We need the lower half of the clamp that holds a quadcopter's four arms. Put the datum at the aircraft's centre, on this part's upper face.

The arm roots are 12 mm wide and lie on top along the diagonals. Each is held by an M3 bolt 21.6 mm from the centre and another at 45 mm. At full thrust the inner end of an arm presses down with 24 N. From below, a round boss of the propeller guard, 8.5 mm across, bears on this part at each outer bolt and can push up with 35 N in a hard landing.

A cable sleeve drops past on one side, filling x = −34 to −29 and y = ±9, and it must not be pinched or cut. Keep the part light. It works outdoors, and we build 3,000 aircraft a year, with one in each.

Metal is needed only at the bolts, so the plate is a disc with four fingers. The disc is 57 mm across and stops 0.5 mm short of the cable sleeve; a full square would block it.

Each finger is 14 mm wide, a little more than the arm, and ends in a full radius round the outer bolt, with 5.4 mm of land. The guard's boss pushes against the finger, and the arm lies directly behind it, so the 35 N passes straight through without bending the plate.

At 1.5 mm, 7075-T6 sheet is enough. It is drilled, routed and black anodised. The roots of the fingers have 5 mm radii, and a 20 mm window in the middle saves just over a gram.

The model, in build123d:

```python
"""Bottom plate. Origin at the aircraft's centre, on the lower face; the brief's datum, the upper face, is at z = 1.5."""

import math
from build123d import *

M3_CLEAR = 3.2
ARM_ANGLES = (135, 45, 315, 225)  # rotors 1 to 4
STACK_PITCH = 30.5  # standard square of flight stacks
BOLT_U = 45
PLATE_T, PLATE_CORNER_R = 1.5, 5
BOTTOM_PLATE_D, BOTTOM_FINGER_W = 57, 14
PLATE_WINDOW_D = 20


def polar(radius, degrees):
    return Vector(radius, 0).rotate(Axis.Z, degrees)


STACK = [(x * STACK_PITCH / 2, y * STACK_PITCH / 2) for x in (-1, 1) for y in (-1, 1)]
ARM_BOLTS = [tuple(polar(BOLT_U, a))[:2] for a in ARM_ANGLES]

with BuildPart() as plate:
    with BuildSketch() as outline:
        Circle(BOTTOM_PLATE_D / 2)
        for angle in ARM_ANGLES[:2]:
            SlotCenterToCenter(2 * BOLT_U, BOTTOM_FINGER_W, rotation=angle)
        roots = outline.vertices().filter_by(lambda v: abs(v.Y) > 1 and math.hypot(v.X, v.Y) < BOTTOM_PLATE_D / 2 + 0.1)
        fillet(roots, PLATE_CORNER_R)
        Circle(PLATE_WINDOW_D / 2, mode=Mode.SUBTRACT)
    extrude(amount=PLATE_T)
    with Locations(*STACK, *ARM_BOLTS):
        Hole(M3_CLEAR / 2)

result = plate.part
```
